Glue is pushed from a pack by a follower on the end of a rod, and rises through that rod. 400 rods are needed a year.

Datum: the follower's top face.
- The piston's underside is 309 above it; both pieces have M18 x 1.5 threads, 12 deep
- A fixed 10 mm tube reaches down into the rod, which slides 224 mm along it
- The rod runs in a plain 20 mm bush and a 20 mm O-ring
- It is put in from above, follower end first, through the bush and then the O-ring, whose 2.5 mm cord lies in a groove 24 mm in diameter
- At full lift the underside of the tank's lid is 40 above the datum
- Thrust: 825 N down, 660 N up; glue inside at 0.75 MPa
- Both threaded joints must be tightened with a spanner, without marking the running surface
- Adhesive touches it inside and out

The bush fixes the outside at 20 mm and the inner tube fixes the bore. At 12 mm it leaves 1 mm all round the 10 mm tube. The rod is therefore a ground tube with 4 mm walls in stainless steel 304, which stands the adhesive and gives the O-ring a smooth surface.

Each end is turned down for 12 mm, to an M18 x 1.5 thread and its relief, with a shoulder that sets the 309 mm between follower and piston. The weakest place is the relief behind the thread: 15.8 mm outside, 12 mm inside, 83 mm². There 825 N gives 10 MPa. Buckling is remote at this length.

Two flats, 17 mm across, take the spanner. They lie 3 to 17 mm above the follower, so even at full lift they stay 23 mm below the lid and at work never reach the bush or its seal.

They do pass both when the rod is put in. The O-ring stands 19 mm wide in its groove: on a rod of 20 mm right down to the follower, the shoulder's edge, at 19.2 mm inside a 0.4 mm chamfer, catches it, and the square upper ends of the flats, which rise to 20 mm, can cut it. The first 18 mm above the follower are therefore turned to 18.8 mm, 1 mm further than the flats reach, and a taper of 15 deg a side leads from there up to 20 mm. The taper ends 20 mm below the lid at full lift.

The shoulder at the follower is only deburred, as a 0.4 mm chamfer would leave none of it outside the 18 mm thread. It keeps 23 mm² there, where 825 N gives 36 MPa. The follower's designer is asked to countersink that thread no wider than 18 mm.

CAD program (build123d, mm):

```python
"""Ram rod."""

from collections import namedtuple
from build123d import *

Thread = namedtuple("Thread", "d pitch core clear sink", defaults=(None, None))
M18_FINE = Thread(18, 1.5, 16.5)
TRAY_TOP = 63
TANK_H = 303
TANK_FLOOR = 8
TANK_TOP = TRAY_TOP + TANK_H
LID_T = 12
LID_TOP = TANK_TOP + LID_T
BOTTOM_CAP_H = 27
CAP_SPIGOT = 3
BARREL_Z = LID_TOP + BOTTOM_CAP_H
ROD_D = 20
ROD_BORE = 12
ROD_THREAD = 12
RAM_UP = 180
ROD_FLATS = (17, 3, 17)
ROD_NECK = (18.8, 18, 20.24)  # its diameter, its top, and the top of its taper, which opens the O-ring at 15 deg a side
PACK_WALL = 2
FOLLOWER_H = 24
PACK_Z = TRAY_TOP + TANK_FLOOR
FOLLOWER_Z, RAM_PISTON_Z = PACK_Z + 2 * PACK_WALL + RAM_UP, BARREL_Z + CAP_SPIGOT + RAM_UP
ROD_L = RAM_PISTON_Z - FOLLOWER_Z - FOLLOWER_H  # between its shoulders
CUT = Mode.SUBTRACT


def flats(across, z0, z1):
    """Two faces for a spanner."""
    for side in (-1, 1):
        block(side * across / 2, side * across, -across, across, z0, z1, CUT)


def block(x0, x1, y0, y1, z0, z1, mode=Mode.ADD):
    with Locations(((x0 + x1) / 2, (y0 + y1) / 2, (z0 + z1) / 2)):
        Box(abs(x1 - x0), abs(y1 - y0), abs(z1 - z0), mode=mode)


def outline(points, plane=Plane.XY, radius=0):
    with BuildSketch(plane) as sketch:
        with BuildLine():
            Polyline(*points, close=True)
        make_face()
        if radius:
            fillet(sketch.vertices(), radius)
    return sketch.sketch


def half_section(*points):
    """Radius and height of each corner of a turned piece; a third number chamfers that corner."""
    corners = []
    for before, here, after in zip(points[-1:] + points[:-1], points, points[1:] + points[:1]):
        at = Vector(here[:2])
        corners += [at + (Vector(to[:2]) - at).normalized() * here[2] for to in (before, after)] if len(here) > 2 else [at]
    return outline(corners, Plane.XZ)


crest, root, bore = M18_FINE.d / 2, M18_FINE.d / 2 - 1.1, ROD_BORE / 2
end = [(bore, -ROD_THREAD), (crest, -ROD_THREAD, 1), (crest, -3), (root, -3), (root, 0), (ROD_D / 2, 0, 0.4)]
neck = [(ROD_NECK[0] / 2, 0), (ROD_NECK[0] / 2, ROD_NECK[1]), (ROD_D / 2, ROD_NECK[2])]  # at the follower; its edges are only deburred
with BuildPart() as part:
    revolve(half_section(*end[:-1], *neck, *[(p[0], ROD_L - p[1], *p[2:]) for p in end[::-1]]), Axis.Z)
    flats(*ROD_FLATS)  # they stay below the lid

result = part.part
```
